A thyristor wafer has a metallised gate track, 3 mm wide on a 47 mm mean diameter. Your part stands on that track and connects it to a flat copper lead above.

With the wafer's surface as zero, the underside of the lead is at 4.5 mm. Insulating sleeves stand on both sides and leave a channel from radius 21.9 to 25.1 mm. A spring pushes down through the lead with 300 N. Over the track we want at least 2.5 MPa, so that the contact stays sound through years of heating and cooling in dry nitrogen. The pulse is 4 kA for a few microseconds. The part must never touch the cathode area beside the track.

Plan for 5,000 a year.

Contact pressure decides the shape. A plain ring 3 mm wide would spread 300 N over 443 mm² and give only 0.7 MPa. I keep the 3 mm body, from radius 22 to 25 mm, so that it stands steadily between the sleeves with 0.1 mm on each side. At the wafer end both edges have a 1.2 mm chamfer. The remaining land is 0.6 mm wide: 300 N / 89 mm² = 3.4 MPa. It also sits 1.2 mm inside each edge of the track, so a small shift does not reach the cathode.

The ring is turned from nickel tube, 4.5 mm high. Nickel expands less than copper, so it rubs less on the silicon. Both ends are lapped flat, and 5 µm of silver keeps the contact resistance low.

CAD program (CadQuery, mm):

```python
"""Contact ring."""

import cadquery as cq

GROOVE_R = 23.5
CONTACT_W, CONTACT_H, CONTACT_CHAMFER = 3, 4.5, 1.2  # a land of 0.6, pressed with 3.4 MPa

result = (
    cq.Workplane("XY")
    .circle(GROOVE_R + CONTACT_W / 2)
    .circle(GROOVE_R - CONTACT_W / 2)
    .extrude(CONTACT_H)
    .faces("<Z")
    .edges()
    .chamfer(CONTACT_CHAMFER)
)
```
